Three levelling screws come up through the top face of a tribrach, and the end of each must be covered against rain and grit. The datum is that top face. Each screw stands in a 12 mm hole, which is free for 5 mm below the face. The screw's end carries a washer 9 mm across and a button head 7.6 mm across; at the end of its travel the washer's top is 5.8 mm and the head's top 8.0 mm above the face. The instrument turns past 15 mm above it. The cap bears no load but knocks, and is taken off only for repair. Yearly need: 4,500.

The cap has to house a screw end that rises 8.0 mm, so its ceiling is at 8.3 mm and its top at 9.6, well under the turning instrument. A spigot 11.8 to 11.9 mm across goes 3 mm into the 12 mm hole and centres it. The 14 mm body then rests on the face and covers the hole's edge, and the cap is bonded there.

It is a plain PC-ABS moulding. The inside narrows from 9.8 to about 9.5 mm for draft and still leaves the 9 mm washer nearly 0.3 mm all round. The outside tapers too, and the top edge is rounded by 1.2 mm.

The part in build123d (millimetres):

```python
"""Foot cap."""

import math
from build123d import *

PLAN = Plane.XY
CUT = Mode.SUBTRACT


def tan(angle):
    return math.tan(math.radians(angle))


def spun(profile, plane=PLAN, spots=((0, 0),), mode=Mode.ADD):
    """Revolves a closed profile of (diameter, height) about the plane's normal, at each spot."""
    ring = Solid.revolve(Face(Wire.make_polygon([(d / 2, 0, h) for d, h in profile])), 360, Axis.Z)
    add([ring.moved(plane.location * Pos(*spot)) for spot in spots], mode=mode)


def pegs(steps, plane=PLAN, spots=((0, 0),), mode=Mode.ADD):
    """Solid rounds through steps of (diameter, height): bosses, or holes when cut."""
    spun([(0, steps[0][1]), *(step for step in steps if step[0] or step is not steps[-1]), (0, steps[-1][1])], plane, spots, mode)


def rounds(d, start, end, plane=PLAN, spots=((0, 0),), angle=0, mode=Mode.ADD):
    """Round bosses that narrow by angle from start to end."""
    pegs([(d, start), (d - 2 * abs(end - start) * tan(angle), end)], plane, spots, mode)


def holes(d, start, end, plane=PLAN, spots=((0, 0),), angle=0):
    rounds(d, start, end, plane, spots, angle, CUT)


BUSH_D = 12

with BuildPart() as piece:
    pegs([(BUSH_D - 0.2, -3), (BUSH_D - 0.1, 0), (14, 0), (13.6, 9.6)])
    fillet(piece.edges().sort_by(Axis.Z)[-1], 1.2)
    holes(9.8, -3.1, 8.3, angle=0.7)

result = piece.part
```
